Two of this piece, the second turned half round in the plane of the posts' faces, join into one 482.6 mm cable tie bar across the rear of a 19-inch rack. From the bar's end, on its centre line, the post's M5 screw is 8.75 mm in; the bar may be 44 mm high, and each half must fit a 290 mm carton. Cables weighing 2 kg hang at mid-span, which puts 2.3 Nm on the joint in the plane of the posts' faces, with 2 mm of sag allowed; a 50 N tug straight back puts 5.8 Nm across it. Each half needs eight or more points for ties 7.6 mm wide. A technician joins the halves on site, in a dry room, with a screwdriver. The shop makes 4,000 a year in sheet metal and buys no dies.

Half the bar plus an overlap gives 257.5 mm, so two pieces lap by 32.4 mm. A flat 2 mm strip would yield under the tug, at 317 MPa, so the S235 sheet is folded into a channel of 27.5 × 7 mm.

The joint end is stepped: the near wall stops first, then a short tab, while the far wall runs on. Turned half round, the twin fits with 0.5 mm between wall ends. The short tab carries an M3 collar, the long tab a 3.6 mm hole countersunk from below. Each hole falls on the twin's collar, 19.7 mm from the other pair, so the cables load each screw with 118 N. The collar nests in the countersink with 0.15 mm of play, which allows about 1 mm of sag.

The rack end has an open slot, 6.7 mm wide and 12.5 mm deep, that can slide under a started screw. Eleven 8.5 mm holes take the ties. A turret punches the blank and forms the collar; the countersunk hole, close to a bend, is drilled after folding.

The part in CadQuery (millimetres):

```python
"""Rail. Origin: the middle of the web's underside, at the rack end."""

import cadquery as cq

PANEL_W = 482.6
RACK_SLOT_W = 6.7  # passes an M5 or M6 rack screw when coated
RAIL_T = 2
RAIL_BEND_R = 1.6
RAIL_L = 257.5
RAIL_W = 27.5
RAIL_H = 7
RAIL_CORNER_R = 1
WEB_HALF = RAIL_W / 2 - RAIL_T - RAIL_BEND_R
FORK_DEPTH = 12.5  # open slot for the rack screw, over the EIA-310 hole column
TIE_HOLE_D = 8.5
TIE_HOLE_X = 22.5
TIE_PITCH = 19
TIE_COUNT = 11
SPLICE_PITCH_X = 17
SPLICE_Y = 5
SPLICE_HOLE_D = 3.6  # M3 clearance
SPLICE_SINK_D = 6.3  # ISO 15065 for M3, in the underside
SPLICE_HOLE_X = (PANEL_W + SPLICE_PITCH_X) / 2
COLLAR_X = (PANEL_W - SPLICE_PITCH_X) / 2
COLLAR_THREAD = 3  # M3 x 0.5 in an extruded collar, thread
COLLAR_H = 0.5
WALL_GAP = 0.5  # between the short wall and the other rail's long wall
SHORT_WALL_END = PANEL_W - RAIL_L - WALL_GAP
SHORT_TAB_END = 239
SHORT_TAB_Y = RAIL_T / 2 - WEB_HALF  # its edge lies clear of the wall's bend
LONG_TAB_Y = 0  # its edge lies on the middle line

channel = (
    cq.Workplane("YZ", origin=(0, 0, RAIL_T))
    .rect(RAIL_W - 2 * RAIL_T, RAIL_H, centered=(True, False))
    .extrude(RAIL_L)
    .edges("|X and <Z")
    .fillet(RAIL_BEND_R)
)
rail = (
    cq.Workplane("YZ")
    .rect(RAIL_W, RAIL_H, centered=(True, False))
    .extrude(RAIL_L)
    .edges("|X and <Z")
    .fillet(RAIL_BEND_R + RAIL_T)
    .cut(channel)
)

# Stepped end: the near wall stops first, then the short tab
step = (
    cq.Workplane("XY")
    .box(RAIL_L, RAIL_W, RAIL_H, centered=False)
    .edges("|Z")
    .fillet(RAIL_CORNER_R)
)
for x, y in ((SHORT_WALL_END, SHORT_TAB_Y), (SHORT_TAB_END, LONG_TAB_Y)):
    rail = rail.cut(step.translate((x, y - RAIL_W, 0)))

# Tapped collar
collar = (
    cq.Workplane("XY", origin=(COLLAR_X, -SPLICE_Y, RAIL_T))
    .circle((COLLAR_THREAD + RAIL_T) / 2)
    .extrude(COLLAR_H)
)
rail = rail.union(collar)

# Rack slot, tie holes and the collar's thread
holes = (
    cq.Workplane("XY")
    .slot2D(2 * FORK_DEPTH, RACK_SLOT_W)
    .pushPoints([(TIE_HOLE_X + i * TIE_PITCH, 0) for i in range(TIE_COUNT)])
    .circle(TIE_HOLE_D / 2)
    .pushPoints([(COLLAR_X, -SPLICE_Y)])
    .circle(COLLAR_THREAD / 2)
    .extrude(RAIL_H)
)
rail = rail.cut(holes)

# Splice hole
rail = (
    rail.faces("<Z")
    .workplane(origin=(SPLICE_HOLE_X, SPLICE_Y, 0))
    .cskHole(SPLICE_HOLE_D, SPLICE_SINK_D, 90)
)

# Corners of the walls, the tabs and the slot's mouth
wall_corners = rail.edges("|Y").edges(">Z").vals()
web_corners = [
    rail.edges("|Z").edges(cq.selectors.NearestToPointSelector((x, y, RAIL_T / 2))).val()
    for x, y in ((SHORT_TAB_END, SHORT_TAB_Y), (RAIL_L, LONG_TAB_Y),
                 (0, RACK_SLOT_W / 2), (0, -RACK_SLOT_W / 2))
]
result = rail.newObject([*wall_corners, *web_corners]).fillet(RAIL_CORNER_R)
```
